The front axle of our 10 t work platform is a box. Its top and bottom plates are 31.75 mm thick, 256 mm wide and 313.3 mm apart. I need the upright plate that joins them, one along each long edge, so 800 a year.

Measure from the axle's middle. The frame's four side plates, two behind the axle and two in front, 12.7 mm thick with outer faces at x = ±452.7, butt against the uprights and are welded to them. The kingpins stand at x = ±720. At full lock, a steering arm at the uprights' height runs from the kingpin to a rounded tip of 30 mm radius, centred at x = 462 and 166 mm behind the axle's middle. It must not touch.

In the worst case one wheel carries 51 kN. The axle works outdoors in mud.

Between the frame's sides the uprights carry the axle's shear; the thick plates above and below take the bending. Two webs of 12.7 mm share at most 51 kN over 313.3 mm of height: 51,000 / (2 × 12.7 × 313.3) = 6.4 MPa. Strength therefore doesn't set the thickness, and I use the same 12.7 mm plate as the side plates welded to it.

The length is the real choice. At 918.1 mm the web runs 6.35 mm past each side plate's outer face, which leaves a ledge for the weld. It ends at x = 459, where the steering arm at full lock passes about 4 mm from its corner, so it can't grow much.

That leaves a plain rectangle without holes, laser-cut from S355, welded in the axle jig and painted with the frame.

The part in OpenSCAD (millimetres):

```openscad
// Front web, drawn flat about its own middle: x runs along the axle, y up and z through the plate.

$fn = 96;

T12 = 12.7;
T32 = 31.75;
W6 = 6.35;
ARM = [101.6, 203.2, W6];
FOOT_Z = 800;
SHOE_H = 95;
TYRE_R = 415;
SIDE_X = 440;
FRAME_TOP = FOOT_Z - SHOE_H;
FRAME_Z = FRAME_TOP - ARM[0];
YOKE_Z = FRAME_Z - TYRE_R - T32;
FRAME_X = SIDE_X + T12;

w = 2 * FRAME_X + T12;
h = 2 * YOKE_Z;
thickness = T12;

cube([w, h, thickness], center = true);
```
